An L-shaped hollow arm carries a machine's operating console and swings about an upright pivot, low over the workshop floor; this part is its underside and outer side. Measured from the pivot's axis and the floor, it starts at a hub's end face, 45 mm out, whose underside is at 85 mm and whose top is at 145 mm, and ends under a post head at 875 mm, whose outer face is 500 mm out. Two 4 mm side plates, cut to follow its shape, are welded along it and leave 72 mm between them, and a glued cable tie base, 28 mm square, sits inside at 110 mm; allow 45 kg acting 570 mm from the pivot, and 300 arms a year.

This strip is the lower flange of the boom and the outer flange of the post. I laser cut it from 4 mm S235 plate, 72 mm wide to fit between the side plates, and bend it once. It is powder coated after welding.

The boom bends most at the hub: 45 x 9.81 x 0.525 m = 232 N m. With the flanges' middles 56 mm apart, the strip carries 232 / 0.056 = 4.1 kN. On 72 x 4 = 288 mm2 that is 14 MPa, even without help from the side plates. The thickness equals theirs, so both sides of each weld heat alike.

One bent strip needs no cross weld at the elbow. The bend has an outside radius of 45 mm, as this corner sweeps past people's ankles. The ends are cut square and butt against hub and post head. The strip has no holes, so the arm is closed toward the floor.

CAD program (FreeCAD, mm):

```python
"""Arm outer strip."""

import math
import FreeCAD as App
import Part
from FreeCAD import Vector

ARM_REACH = 470
POST, POST_WALL, POST_HEAD_Z, BOOM_Z, BOOM_START, ELBOW_R = (60, 80), 4, (875, 940), (85, 145), 45, 45

width = POST[1] - 2 * POST_WALL
y = -width / 2
outer_x = ARM_REACH + POST[0] / 2
inner_x = outer_x - POST_WALL
outer_z = BOOM_Z[0]
inner_z = outer_z + POST_WALL
top = POST_HEAD_Z[0]

# The elbow's two arcs share one centre
cx, cz = outer_x - ELBOW_R, outer_z + ELBOW_R
inner_r = ELBOW_R - POST_WALL
diagonal = Vector(math.sqrt(0.5), 0, -math.sqrt(0.5))
centre = Vector(cx, y, cz)

# The section of a sheet bent along a path, the metal on its left
outer_start = Vector(BOOM_START, y, outer_z)
outer_bend = Vector(cx, y, outer_z), centre + diagonal * ELBOW_R, Vector(outer_x, y, cz)
outer_end = Vector(outer_x, y, top)
inner_end = Vector(inner_x, y, top)
inner_bend = Vector(inner_x, y, cz), centre + diagonal * inner_r, Vector(cx, y, inner_z)
inner_start = Vector(BOOM_START, y, inner_z)

section = Part.Wire([
    Part.LineSegment(outer_start, outer_bend[0]).toShape(),
    Part.Arc(*outer_bend).toShape(),
    Part.LineSegment(outer_bend[2], outer_end).toShape(),
    Part.LineSegment(outer_end, inner_end).toShape(),
    Part.LineSegment(inner_end, inner_bend[0]).toShape(),
    Part.Arc(*inner_bend).toShape(),
    Part.LineSegment(inner_bend[2], inner_start).toShape(),
    Part.LineSegment(inner_start, outer_start).toShape(),
])

strip = Part.Face(section).extrude(Vector(0, width, 0))

result = strip
Part.show(result)
```
